This hood covers a robot vacuum cleaner's left wheel and guides its swinging arm. Millimetres from the floor under the robot's middle: x forward, y left, z up.

- Chassis rim at z 21, round an opening x −45 to 27, y 86.5 to 126, which runs on to x 42 at y under 108, for the arm. Pilots for 2.9 screws at (38, 116), (−52, 96), (−52, 116).
- Wheel 66 x 18, centred at (−8, 115, 33). It drops 20 and moves back up to 1.7.
- The arm, y 89 to 105, leaves forward. It needs an upper stop at z 54.2 above the axle (10.5 N), and a lower stop at x 34, z 55.5 to 57.5.
- The arm's 4 mm pivot pin, at x 48, z 19, lies in open saddles and must be held down.
- A switch stands at z 57.5, with 2.35 holes at (24.7, 85.95) and (24.7, 95.45). Its two 1.1 mm leads pass (12, 87) above z 67.3 and must keep off the spring.
- A spring pulls forward with 6 N from (−14, 97.2, 69).
- Room: y over 82, z under 76.
- 60,000 a year.

One ABS moulding does all these jobs, so the stops, switch and spring keep their places relative to each other.

The form has two heights. An arch over the wheel is 68 mm high inside, 2 mm above the tyre. Behind the tyre it leaves 4.5 mm, of which about 2.8 remain when the wheel has moved back. Over the arm the roof steps down to 57.5 mm, which makes a shelf for the switch and spring. The front is open below the shelf, for the arm and for the mould's core.

A short rib under the shelf is the upper stop, and the shelf's front edge is the lower one. A flange 2 mm thick reaches forward over the pivot pin's outer end.

The spring hooks into a notched post, 8 mm wide and 2.3 mm thick. It bends to 6 x 11.4 / 7.05 = 10 MPa, even without the rib behind it. A peg and a screw boss hold the switch.

CAD program (build123d, mm):

```python
"""Left hood."""

import math
from build123d import *

WALL = 2
DRAFT = 1
RIB_DRAFT = 0.6
LEAD_IN = 0.3
CLEAR = 3.2
SMALL_PILOT = 1.75
SMALL_BOSS = 4.8
CLIP_SLOT, CLIP_MOUTH = 1.45, 1  # clips for wires of 1.1 to 1.4
AXLE_X = -8
WHEEL_R = 33
WHEEL_W = 18
WHEEL_Y = 115
CASE_Y = 89
CASE_DEPTH = 14
CASE_BIG = 21.2
PIVOT_X = 48
PIVOT_Z = 19
ARM_DROP = 20
HORN_BACK = 14
HORN_HOOK = 48
BAY_X, BAY_Y, COAMING, HOOD_TOP, STEP_TOP = (-45, 27), (86.5, 126), 21, 70, 57.5
HOOD_SCREWS = [(38, 116), (-52, 96), (-52, 116)]
SPRING_Y = 97.2
ANCHOR_X = -14
DROP_SWITCH_Y, DROP_BOSS_LOW = 90.7, 50
NIB = 1.6
DROP_CLIP, DROP_LANE = (12, 87), 67.3
SWITCH_PITCH = 9.5
SWITCH_HOLE = 2.35
LEVER_END = 7.65  # from the holes, when pressed flat; the lever trips at 8.8 +- 0.8 and resets by 10.4
SIDES = (1, -1)  # left, right


def outline(*points):
    """A face through the points. A third number is the radius of the arc that leads to its point."""
    with BuildSketch() as sketch:
        with BuildLine():
            for a, b in zip(points, points[1:] + points[:1]):
                RadiusArc(a[:2], b[:2], b[2]) if len(b) > 2 else Line(a[:2], b[:2])
        make_face()
    return sketch.face()


def rounded(face, radius):
    return face.fillet_2d(radius, face.vertices()) if radius else face


def rect(x0, x1, y0, y1, radius=0):
    return rounded(outline((x0, y0), (x1, y0), (x1, y1), (x0, y1)), radius)


def drafted(face, root, tip, draft=DRAFT):
    """The face at height root, drawn to height tip and narrowing on the way."""
    way = Vector(0, 0, tip - root)
    face = Pos(0, 0, root) * (face if face.normal_at().dot(way) > 0 else -face)
    return Solid.extrude_taper(face, way, draft) if draft else Solid.extrude(face, way)


def block(x0, x1, y0, y1, root, tip, radius=0, draft=DRAFT):
    return drafted(rect(x0, x1, y0, y1, radius), root, tip, draft)


def rib(a, b, root, tip, thick=1.4):
    """A drafted rib from a to b, this thick at its tip."""
    half = thick / 2 + abs(tip - root) * math.tan(math.radians(RIB_DRAFT))
    run = Vector(b) - Vector(a)
    return Location((*a, 0), math.degrees(math.atan2(run.Y, run.X))) * block(0, run.length, -half, half, root, tip, draft=RIB_DRAFT)


def post(at, root, tip, d, draft=RIB_DRAFT):
    """A round boss or core, d across at its tip."""
    plane, high = Plane((*at, root), x_dir=(1, 0, 0), z_dir=(0, 0, tip - root)), abs(tip - root)
    return Solid.make_cone(d / 2 + high * math.tan(math.radians(draft)), d / 2, high, plane) if draft else Solid.make_cylinder(d / 2, high, plane)


def hole(at, z0, z1, d):
    return post(at, z0, z1, d, 0)


def pilot(at, mouth, end, d, draft=RIB_DRAFT):
    """A cored hole with a lead-in, d across at its mouth."""
    r, deep = d / 2, end - mouth
    return spun((0, mouth), (r + LEAD_IN, mouth), (r, mouth + math.copysign(LEAD_IN, deep)), (r - abs(deep) * math.tan(math.radians(draft)), end), (0, end), at=at)


def spun(*points, at=(0, 0)):
    """The outline (radius, z) turned about an upright axis."""
    return Location((*at, 0), 180) * Solid.revolve(Plane.XZ * outline(*points), 360, Axis.Z)


def along_y(face, y0, y1):
    """The outline (x, z) drawn from y0 to y1."""
    return Solid.extrude(Plane.XZ.offset(-y0) * face, (0, y1 - y0, 0))


def cut(*solids):
    add(list(solids), mode=Mode.SUBTRACT)


def wire_clip(at, turn, root, seat, wires):
    """A fork for this many wires, one on the other, which run along its y and snap past its lips."""
    way = math.copysign(1, seat - root)
    lips, half = seat + way * wires * CLIP_SLOT, 2.2 + abs(seat - root) * math.tan(math.radians(RIB_DRAFT))
    side = [(CLIP_SLOT / 2 - 0.02, seat), (CLIP_SLOT / 2 + 0.02, lips), (CLIP_MOUTH / 2, lips + 0.3 * way), (CLIP_SLOT / 2 + 0.4, lips + 1.5 * way)]
    return Location((*at, 0), turn) * (rib((-half, 0), (half, 0), root, side[-1][1]) - along_y(outline(*side, *[(-x, z) for x, z in side[::-1]]), -2, 2))


PIVOT_AT = (PIVOT_X - AXLE_X, PIVOT_Z - WHEEL_R)
HORN = Location((*PIVOT_AT, 0), -ARM_DROP)  # the arm's horn, a lever that the spring pulls back, stands upright when the wheel has dropped
HOOK_AT = (HORN * Pos(-HORN_BACK, HORN_HOOK)).position
SPRING_Z = WHEEL_R + HOOK_AT.Y
HOOD_NOSE = PIVOT_X - HORN_BACK
DROP_SWITCH_X = HOOD_NOSE - NIB - LEVER_END - 0.05
SWITCH_PEGS = [way * SWITCH_PITCH / 2 for way in SIDES]
DROP_PEG, DROP_SCREW = [(DROP_SWITCH_X, DROP_SWITCH_Y + k) for k in SWITCH_PEGS]


def hood_form(inset, low):
    """The left hood's outside, or its room: an arch over the wheel and a step over the arm."""
    (x0, x1), (y0, y1), out = BAY_X, BAY_Y, WALL + 0.6 - inset
    arch = block(x0 - out, x1 + out, WHEEL_Y - WHEEL_W / 2 - 1.2 - out, y1 - 0.6 + out, low, HOOD_TOP - inset, draft=RIB_DRAFT)
    arch = arch.fillet(24 - inset, arch.edges().group_by(Axis.Z)[-1].filter_by(Axis.Y))
    step = block(x0 - out + 0.01, x1 + out - 0.01, y0 - 0.3 - out, WHEEL_Y, low, STEP_TOP - inset, draft=RIB_DRAFT)
    return arch + step.fillet(16 - inset, step.edges().group_by(Axis.Z)[-1].filter_by(Axis.Y).sort_by(Axis.X)[:1])


def hood_mouth():
    return block(BAY_X[1] - 1, 60, BAY_Y[0] - 6, CASE_Y + CASE_DEPTH + 4.5, COAMING - 1, STEP_TOP - WALL, draft=RIB_DRAFT)


cheek = CASE_Y + CASE_DEPTH + 4.7
with BuildPart() as hood:
    add(hood_form(0, COAMING))
    add(block(BAY_X[1], PIVOT_X + 5.5, cheek, BAY_Y[1], COAMING, COAMING + WALL, 2, 0))  # holds the pivot pin down
    add(block(HOOD_SCREWS[1][0] - 4, BAY_X[0] - 1, HOOD_SCREWS[1][1] - 4, HOOD_SCREWS[2][1] + 4, COAMING, COAMING + WALL, 2, 0))
    for y, x0, x1 in ((cheek + 1.2, BAY_X[1], PIVOT_X + 5), (BAY_Y[1] - 1.4, BAY_X[1], PIVOT_X + 5), (HOOD_SCREWS[1][1] + 10, BAY_X[0], HOOD_SCREWS[1][0] - 3.5)):  # gussets
        add(rib((x0, y), (x1, y), COAMING, COAMING + 16) & along_y(outline((x0, COAMING), (x1, COAMING), (x1, COAMING + 4), (x0, COAMING + 16)), y - 2, y + 2))
    add(block(DROP_SWITCH_X - 5.5, BAY_X[1] + 2, DROP_SWITCH_Y - 8.3, BAY_Y[0] - 1.5, COAMING, STEP_TOP, draft=RIB_DRAFT))  # pier under the switch's screw
    cut(hood_form(WALL, COAMING - 1), hood_mouth())
    add(block(DROP_SWITCH_X - 5, HOOD_NOSE, DROP_SWITCH_Y - 7.8, CASE_Y + CASE_DEPTH + 1, STEP_TOP - WALL, STEP_TOP, draft=0))
    add(rib((AXLE_X - 4, CASE_Y + CASE_DEPTH + 1), (AXLE_X + 4, CASE_Y + CASE_DEPTH + 1), STEP_TOP - 1, WHEEL_R + CASE_BIG, 1.6))  # upper stop of the arm
    add([post(DROP_PEG, STEP_TOP, STEP_TOP + 4, SWITCH_HOLE - 0.15), post(DROP_SCREW, STEP_TOP - 1, DROP_BOSS_LOW, SMALL_BOSS)])
    add(wire_clip(DROP_CLIP, 90, STEP_TOP, DROP_LANE, 2))  # keeps the switch's leads off the spring
    cut(pilot(DROP_SCREW, STEP_TOP, DROP_BOSS_LOW, SMALL_PILOT))
    add([rib((ANCHOR_X - 1.2, SPRING_Y - 4.5), (ANCHOR_X - 1.2, SPRING_Y + 3.5), STEP_TOP, SPRING_Z + 4, 2.3), rib((ANCHOR_X - 9, SPRING_Y - 3.5), (ANCHOR_X - 1, SPRING_Y - 3.5), STEP_TOP, SPRING_Z + 2)])
    cut(block(ANCHOR_X - 4, ANCHOR_X + 2, SPRING_Y - 0.8, SPRING_Y + 0.8, SPRING_Z + 5, SPRING_Z + 1, draft=RIB_DRAFT), *[hole(at, COAMING, COAMING + WALL, CLEAR) for at in HOOD_SCREWS])

result = hood.part
```
